Each side brush of a sweeping robot hangs from an arm that an actuator raises and lowers.

- Datum: the brush's axis. The lifting gear is 161 mm inboard of it.
- There, three parts stand on the arm in a row along the machine, 54 mm apart: a 16 mm guide rod, the actuator's rod, and a second guide rod. Each has an M8 thread in its end.
- The brush's gearmotor hangs below. It has a flat top of 78 × 80 mm with four M6 threads on a 56 mm square.
- The actuator can push down with 500 N while the brush stands on the floor.
- The steered wheel drive swings to within 60 mm of the row, on its inboard side. The fixed pin heads of the scrub deck's links stand nearer, 35 mm from the row.
- Outboard, the frame's side plate stands 42 mm from the brush's axis, along the arm's whole travel.
- The same arm must serve left and right.
- Wet and dusty. Yearly need: 400.

The arm is a cantilever between the lifting row and the brush, and the mating faces are all flat. A plain 5 mm plate of S235 is enough, laser cut and powder coated, with no bends or welds.

It is widest where the moment is greatest. At the row it is 140 mm wide, less three 9 mm holes. 500 N × 161 mm over (140 − 27) × 5² / 6 = 471 mm³ gives 171 MPa, under the yield of 235 MPa. Toward the gearmotor, where the moment falls, it tapers to 80 mm, the width of the motor's top. Large radii in the taper avoid notches.

The plate ends 18 mm inboard of the row, 17 mm short of the pin heads and well clear of the wheel drive. Outboard it ends 40 mm from the brush's axis, only 2 mm short of the frame's side plate. The 9 mm holes let the arm shift by only 0.5 mm, so that gap must be checked on the welded frame, before the arm goes in: the side plate must stand 161 + 42 = 203 mm from the row. The M6 screws pass through 6.6 mm holes. The outline and holes are symmetrical about the line from row to brush, so the plate turned by 180° serves the other side.

The part in CadQuery (millimetres):

```python
"""Brush carrier. The z axis is the brush's, z = 0 is the floor, and the lifting row lies toward -x."""

import cadquery as cq

PLATE = 5
CARRIER_Z = 176
GUIDE_X = -161
GUIDE_PITCH = 108
CLEAR = {3: 3.4, 4: 4.5, 5: 5.5, 6: 6.6, 8: 9, 10: 11}

CARRIER_SCREWS = [(GUIDE_X, way * GUIDE_PITCH / 2) for way in (-1, 0, 1)]

reach = GUIDE_PITCH / 2 + 16
carrier = (
    cq.Workplane("XY", origin=(0, 0, CARRIER_Z))
    .polyline([
        (GUIDE_X - 18, reach),
        (GUIDE_X - 18, -reach),
        (GUIDE_X + 20, -reach),
        (-45, -40),
        (40, -40),
        (40, 40),
        (-45, 40),
        (GUIDE_X + 20, reach),
    ])
    .close()
    .extrude(PLATE)
)

# Corner radii, by the x of each pair of corners
for x, radius in [(GUIDE_X - 18, 12), (GUIDE_X + 20, 20), (-45, 40), (40, 8)]:
    carrier = (
        carrier.edges("|Z")
        .filter(lambda e: abs(e.Center().x - x) < 0.01)
        .fillet(radius)
    )

carrier = (
    carrier.faces(">Z")
    .workplane(origin=(0, 0, 0))
    .pushPoints(CARRIER_SCREWS)
    .hole(CLEAR[8])
    .faces(">Z")
    .workplane(origin=(0, 0, 0))
    .rarray(56, 56, 2, 2)
    .hole(CLEAR[6])
)

result = carrier
```
